Behind the panel, a hand-turned rotary switch clicks into eight positions. This part houses its detent. Datum: shaft axis and rear face, z forward.

- Rear: closed by a flat deck, whose two collars, 5 mm across and 4.5 mm long, enter round M3 tie screws at x = ±15.3 mm.
- Front: a steel plate at z = 10.5 mm. Panel screws leave 44 mm across.
- Star wheel: 8.1 mm tip radius; 9.2 mm journal reaching z = 9.9 mm.
- Two opposite sliders, 10 mm wide, 8.1 mm deep and centred on z = 4.2 mm, travel in Y from 6.3 to 16.4 mm. Their rollers rest at 7.3 mm.
- Springs 7.6 mm across press outward at 17.6 mm with 15 to 23 N. They are inserted squeezed, from the rear.
- Torque: 0.6 N m at most.
- A 9.4 mm label wraps the outside.
- Dry, 40 °C, near 380 V contacts.
- 100,000 a year.

Two sliders must move freely in Y while 0.6 N m pushes them sideways. I make a cup, open to the rear, injection moulded in PA6-GF30 V0: stiff for the guides, and flame retardant beside live contacts.

- The guides stand 10.3 mm apart at the mouth, 0.3 mm over the slider. Their corners lie at 8.5 mm radius, clear of the 8.1 mm star. Each slider brings up to 0.3 N m / 7.3 mm = 41 N, so a rib props each guide's inner end on the drum's wall.
- The spring seats are 0.7 mm deep and open to the rear. A 0.3 mm ramp leads the squeezed spring in, and the mould needs no slides.
- A 9.5 mm hole in the 2.1 mm floor carries the journal.
- The screw bosses have nests 5.2 mm across and 4.8 mm deep for the collars.
- The outside tapers from mid-length to both ends, so the label runs straight.

CAD program (FreeCAD, mm):

```python
"""Detent housing. A cup, open to the rear at z = 0, where the first deck closes it. It is drafted both ways, so that the label runs straight."""

import FreeCAD as App
import Part
from FreeCAD import Vector
from math import atan2, cos, degrees, radians, sin, sqrt, tan

DRAFT = 0.7
GUIDE_DRAFT = 0.5
RUN = 0.3
PLAY = 0.2
ROUND = 0.4  # moulded corners
JOURNAL_D = 9.2
BEARING_D = JOURNAL_D + RUN
END_D, DRUM_L = 38.5, 10.5
DRUM_FLOOR, DRUM_WALL = 2.1, 1.5
DRUM_ROOM = DRUM_L - DRUM_FLOOR
SLIDER_W = 10
DETENT_PAD, DETENT_GUIDE_FROM, DETENT_GUIDE_T = 17.6, 6.8, 1.2
DETENT_SPRING_D = 7.6
SEAT_DEPTH, RAMP_L, RAMP_H = 0.7, 1.2, 0.3  # the outer seat of every spring
TIE_X = 15.3
TIE_HOLE = 3.3
TIE_BOSS = 8.4
COLLAR_D, COLLAR_L = 5, 4.5
NEST_D, NEST_L = COLLAR_D + PLAY, COLLAR_L + RUN
DECK_D = 39
TIES = [Vector(TIE_X, 0, 0), Vector(-TIE_X, 0, 0)]
HALF_TURNS = [0, 180]


def outline(arcs, z, inset):
    """A closed wire of arcs (x, y, radius, from angle, to angle), joined by straight lines. It runs counterclockwise; clockwise arcs are hollow."""
    curves = []
    for x, y, r, start, end in arcs:
        r += inset if end < start else -inset
        angles = [radians(a) for a in (start, (start + end) / 2, end)]
        curves.append([Vector(x + r * cos(a), y + r * sin(a), z) for a in angles])
    edges = []
    for curve, following in zip(curves, curves[1:] + curves[:1]):
        edges.append(Part.Arc(*curve).toShape())
        if curve[2].distanceToPoint(following[0]) > 1e-6:
            edges.append(Part.LineSegment(curve[2], following[0]).toShape())
    return Part.Wire(edges)


def drafted(arcs, height, angle=DRAFT):
    """A level outline extruded up, its sides leaning in."""
    inset = height * tan(radians(angle))
    return Part.makeLoft([outline(arcs, 0, 0), outline(arcs, height, inset)], True, True)


def pin(d, z, height, angle=DRAFT):
    """A drafted round that is d across at z."""
    return Part.makeCone(d / 2, d / 2 - abs(height) * tan(radians(angle)), abs(height), Vector(0, 0, z), Vector(0, 0, height))


def spring_seat(d, pad, reach):
    """The seat of a spring that stands along Y. It is open to the rear, where the squeezed spring is slid in up a ramp."""
    front = pad - SEAT_DEPTH - RUN
    points = [(front, d), (front, -reach), (pad + RAMP_H, -reach), (pad, RAMP_L - reach), (pad, d), (front, d)]
    profile = Part.makePolygon([Vector(-d, y, z) for y, z in points])
    seat = Part.Face(profile).extrude(Vector(2 * d, 0, 0))
    r = (d + PLAY) / 2
    sides = Part.makePolygon([Vector(-r, 0, 0), Vector(-r, 0, -reach), Vector(r, 0, -reach), Vector(r, 0, 0)])
    arch = Part.Arc(Vector(r, 0, 0), Vector(0, 0, r), Vector(-r, 0, 0)).toShape()
    slot = Part.Face(Part.Wire(sides.Edges + [arch])).extrude(Vector(0, DECK_D, 0))
    return seat.common(slot)


channel = SLIDER_W + RUN
r = ROUND / 2
wall = END_D / 2 - DRUM_WALL
inner = wall - r  # the centres of the corners at the wall lie on this radius

# the room between guides, spring pads and bosses
tie_x = (inner**2 - (TIE_BOSS / 2 + r)**2 + TIE_X**2) / (2 * TIE_X)
tie_y = sqrt(inner**2 - tie_x**2)
tie_angle = degrees(atan2(tie_y, tie_x))
boss_angle = degrees(atan2(tie_y, tie_x - TIE_X))
rib_y = DETENT_GUIDE_FROM - r
rib_x = sqrt(inner**2 - rib_y**2)
rib_angle = degrees(atan2(rib_y, rib_x))
quarter = [
    (tie_x, tie_y, r, boss_angle - 180, tie_angle),
    (0, 0, wall, tie_angle, rib_angle),
    (rib_x, rib_y, r, rib_angle, 90),
    (channel / 2 + r, DETENT_GUIDE_FROM + r, r, 270, 180),
    (channel / 2 - r, DETENT_PAD - SEAT_DEPTH - r, r, 0, 90),
]
half = [(TIE_X, 0, TIE_BOSS / 2, 360 - boss_angle, boss_angle)] + quarter
half += [(-x, y, radius, 180 - end, 180 - start) for x, y, radius, start, end in reversed(quarter)]
room = half + [(-x, -y, radius, start + 180, end + 180) for x, y, radius, start, end in half]

# the pocket behind a guide, and a rib that props it on the wall
pocket_x = channel / 2 + DETENT_GUIDE_T + r
pocket_y = DETENT_GUIDE_FROM + DETENT_GUIDE_T + r
low_x = sqrt(inner**2 - pocket_y**2)
high_y = sqrt(inner**2 - pocket_x**2)
low_angle = degrees(atan2(pocket_y, low_x))
high_angle = degrees(atan2(high_y, pocket_x))
pocket = drafted([
    (pocket_x, pocket_y, r, 180, 270),
    (low_x, pocket_y, r, -90, low_angle),
    (0, 0, wall, low_angle, high_angle),
    (pocket_x, high_y, r, high_angle, 180),
], DRUM_ROOM, GUIDE_DRAFT)
pockets = [pocket, pocket.mirror(Vector(0, 0, 0), Vector(1, 0, 0))]

seat = spring_seat(DETENT_SPRING_D, DETENT_PAD, DRUM_ROOM / 2).translated(Vector(0, 0, DRUM_ROOM / 2))

housing = pin(END_D, DRUM_L / 2, DRUM_L / 2).fuse(pin(END_D, DRUM_L / 2, -DRUM_L / 2))
housing = housing.cut(drafted(room, DRUM_ROOM, GUIDE_DRAFT))
for turn in HALF_TURNS:
    for shape in pockets + [seat]:
        housing = housing.cut(shape.rotated(Vector(0, 0, 0), Vector(0, 0, 1), turn))
housing = housing.cut(Part.makeCylinder(BEARING_D / 2, DRUM_L))
for tie in TIES:
    housing = housing.cut(pin(TIE_HOLE, DRUM_L, -DRUM_L, -GUIDE_DRAFT).translated(tie))
    housing = housing.cut(pin(NEST_D, 0, NEST_L).translated(tie))

result = housing.removeSplitter()
Part.show(result)
```
